Closes the back of a hollow robot actuator, over its encoder. Distances are backwards from the brake flange on which it sits; x and y are from the axis.

- Brake: flange 143.6 mm across, with a 125.9 mm step standing 1 mm proud. Four M4 button screws on a 135 mm circle at 45° go through into the frame.
- Encoder parts, all outside a 40 mm circle about the axis, reach back to 7.5 mm; the spinning shaft, 32 mm bore, ends at 5.2 mm.
- A fixed cable tube, 29.8 mm outside and 28 mm inside, with a chamfer 0.6 mm long on its end, is carried by this part alone at its rear end, on the axis. Cables leave it here and bend sharply.
- Two bundles of leads come out at (±41, −41), in grommets for 7 mm holes and a 3.5 mm wall.
- Outside stand two plug sockets, each on two 3 mm pegs at (±41, −26.5) and (±41, −17.5), and a cable clamp on M3 screws at (±20.5, 44).
- Screw heads must not stand proud.
- Dusty; 600 a year.

Nearly everything here is round about one axis, and the tube must stand true in a spinning shaft. So the cover is turned from 6061-T6, then drilled and milled; aluminium also takes the M3 threads directly.

The rim is 143.6 mm outside and 126.1 mm inside, and drops over the brake's step with 0.2 mm of play. The inner face lies 8 mm back, 0.5 mm behind the encoder. The lid is 3.5 mm thick, as the grommets ask. A 35 mm hub stands 2 mm inward and stops 0.8 mm short of the shaft. Its 29.76 mm bore is 3.5 mm long, up to a 2 mm lip. Less its 0.5 mm lead-in and the tube's 0.6 mm chamfer, it grips the tube by 0.04 mm over 2.4 mm. The lip is bored to 28 mm, level with the tube, and rounded at 1.8 mm, so the cables never touch the tube's cut end. Four notches, 2.2 mm deep and open to the side, sink the screw heads.

The model, in build123d:

```python
"""Rear cover 40. The brake flange on which it sits is at z = -56, and backwards is -z."""

import math
from functools import cache
from types import SimpleNamespace as Sizes
from build123d import *

A40 = Sizes(size=40, od=170, ring=28, length=33, brim=4, brim_bore=140, circle=158, out_circle=120, pilot=132, m=6, bolt=50, keeper=35, out_bolt=20, web=12, land=18, port=40.5, port_m=5,
            flex=100, wave=10, wave_bore=40, wave_circle=52, wave_m=5, wave_bolt=14, flange=10, body=144, stator=126, magnets=80, yoke=72, stack=22, field=11, coil=6, rear_m=4,
            shaft=40, bore=32, bearing=52, seal=47, clip=(37.5, 1.75), tube=30, nose_seal=47, board_x=15)
A32 = Sizes(size=32, od=142, ring=23.6, length=27.9, brim=3.6, brim_bore=114, circle=132, out_circle=99, pilot=110, m=5, bolt=40, keeper=30, out_bolt=16, web=9, land=17, port=34, port_m=5,
            flex=80, wave=8.6, wave_bore=32, wave_circle=44, wave_m=4, wave_bolt=12, flange=8, body=120, stator=104, magnets=66, yoke=59, stack=16, field=9, coil=4, rear_m=4,
            shaft=35, bore=26, bearing=47, seal=42, clip=(33, 1.5), tube=24, nose_seal=42, board_x=10)
A25 = Sizes(size=25, od=110, ring=19.5, length=22, brim=3.4, brim_bore=88, circle=102, out_circle=76, pilot=84, m=4, bolt=35, keeper=25, out_bolt=12, web=7, land=14, port=27.4, port_m=4,
            flex=61, wave=6.3, wave_bore=24, wave_circle=33, wave_m=3, wave_bolt=8, flange=8, body=92, stator=78, magnets=48, yoke=42, stack=12, field=7, coil=4.7, rear_m=3,
            shaft=25, bore=19, bearing=37, seal=32, clip=(23.9, 1.2), tube=17, nose_seal=32, board_x=0)
ACTUATOR = [A40, A40, A32, A32, A25, A25, A25]
REAR_SCREWS = (45, 135, 225, 315)
LEAD = 0.5
SEAL_W = 4
STACK_TOP = -11
WINDING = 4.5
WINDING_AIR = 1.5
CHAMBER = 7
LID = 3.5
LID_HUB, LID_EDGE, LID_SINK = 2, 2, 2.2
TUBE_WALL, TUBE_SKIM, TUBE_TIGHT, LIP, LIP_R = 1, 0.2, 0.04, 2, 1.8  # the cable tube, what is turned off its seats, their interference; the rounded lips that cover its ends
EXITS = (225, 315)
EXIT_HOLE = 7
SOCKET_BEHIND = 19
PEG = 3
PEG_PITCH = 9
SADDLE_SCREW = 8
for a in (A40, A32, A25):
    a.wave_top = a.length - 1.5
    a.wave_low = a.wave_top - a.wave
    a.stack_low = STACK_TOP - a.stack
    a.brake_top = a.stack_low - WINDING - WINDING_AIR
    a.field_top = a.clip_top = a.brake_top - 7
    a.field_low = a.field_top - a.field
    a.back = a.field_low + 4.5
    a.key_low = a.brake_top - 5
    a.lid = a.field_low - CHAMBER
    a.rear = a.lid - LID
    a.shaft_end = a.lid + LID_HUB + 0.8
    a.rear_circle = (a.body + a.stator) / 2
    a.exit_circle = a.stator - 10
    a.nose_top = a.length + SEAL_W - 1
    a.bush_low = a.length + SEAL_W
    a.bush_top = a.length + a.web + 2.5
    a.tube_top = a.bush_top - LIP - 0.3
    a.stator_screw = 6 if a.body - a.stator < 17 else 8
CLEAR = {2.5: 2.9, 3: 3.4, 4: 4.5, 5: 5.5, 6: 6.6}
UP = (Align.CENTER, Align.CENTER, Align.MIN)


def outline(corners, plane=Plane.XY):
    """A polygon; a third number rounds that corner."""
    with BuildSketch() as s:
        with BuildLine():
            Polyline([c[:2] for c in corners], close=True)
        make_face()
        for c in corners:
            if len(c) > 2:
                fillet(s.vertices().sort_by_distance((*c[:2], 0))[0], c[2])
    face = s.face()
    return plane * (face if face.normal_at().Z > 0 else -face)


def turned(profile, at=Plane.XY, mode=Mode.ADD):
    """Revolves a profile of (radius, height) about the plane's normal."""
    revolve(outline(profile, Plane(at.origin, at.x_dir, -at.y_dir)), Axis(at.origin, at.z_dir), mode=mode)


def disc(d, z0, z1, at=Plane.XY, places=((0, 0),), mode=Mode.ADD):
    with Locations(at), Locations([(x, y, min(z0, z1)) for x, y in places]):
        Cylinder(d / 2, abs(z1 - z0), align=UP, mode=mode)


def bore(d, z0, z1, at=Plane.XY, places=((0, 0),)):
    disc(d, z0, z1, at, places, Mode.SUBTRACT)


def around(d, angles):
    return [(d / 2 * math.cos(math.radians(a)), d / 2 * math.sin(math.radians(a))) for a in angles]


Z = Vector(0, 0, 1)
S, L, E, U, R, B, T = range(7)
REAR_SADDLES = {S: [(25, 44)], L: [(25, 44)], U: [(17, 38)], B: [(18, 20), (18, -33.5)]}


def pegs(x, y):
    """The holes for a pair of sockets."""
    return [(i * x, y + k * PEG_PITCH / 2) for i in (-1, 1) for k in (-1, 1)]


def saddle_screws(width, y=0):
    return [(k * (width / 2 + SADDLE_SCREW), y) for k in (-1, 1)]


def tube_seat(a):
    return a.tube - TUBE_SKIM


def rear_cover_profile(a):
    """The cable tube is pressed into its hub, up to a rounded lip."""
    r, inside, rim = a.body / 2 - 0.2, a.stator / 2 + 0.05, a.field_low + 1
    mouth, hole, hub, top = a.tube / 2 - TUBE_WALL, (tube_seat(a) - TUBE_TIGHT) / 2, a.tube / 2 + 2.5, a.lid + LID_HUB
    return [(inside + 0.3, rim), (r, rim), (r, a.rear + LID_EDGE), (r - LID_EDGE, a.rear), (mouth, a.rear, LIP_R), (mouth, a.rear + LIP), (hole, a.rear + LIP), (hole, top - LEAD), (hole + LEAD, top),
            (hub, top), (hub, a.lid), (inside, a.lid), (inside, rim - 0.3)]


def exits(a):
    return around(a.exit_circle, EXITS)


def rear_socket(a):
    x, y = exits(a)[1]
    return x, y + SOCKET_BEHIND


def rear_notches(a):
    """The screws' heads lie in notches that are open to the side: both ends of each."""
    return zip(around(a.rear_circle, REAR_SCREWS), around(a.body + 2 * a.rear_m, REAR_SCREWS))


def rear_saddle_screws(a):
    j = next(j for j in REAR_SADDLES if ACTUATOR[j] is a)
    return [place for saddle in REAR_SADDLES[j] for place in saddle_screws(*saddle)]


@cache
def make_rear_cover(size, plain=False):
    """A plain one carries no sockets and no saddle, which is the cable clamp."""
    a = BY_SIZE[size]
    with BuildPart() as p:
        turned(rear_cover_profile(a))
        with BuildSketch(Plane.XY.offset(a.rear)):
            for ends in rear_notches(a):
                SlotArc(Edge.make_line(*ends), 2 * a.rear_m)
        extrude(amount=LID_SINK, dir=Z, mode=Mode.SUBTRACT)
        bore(CLEAR[a.rear_m], a.rear - 1, a.back, places=around(a.rear_circle, REAR_SCREWS))
        bore(EXIT_HOLE, a.rear - 1, a.lid + 1, places=exits(a))
        if not plain:
            bore(3, a.rear - 1, a.lid + 1, places=rear_saddle_screws(a))
            bore(PEG, a.rear - 1, a.lid + 1, places=pegs(*rear_socket(a)))
    return p.part


BY_SIZE = {a.size: a for a in (A40, A32, A25)}

result = make_rear_cover(40)
```
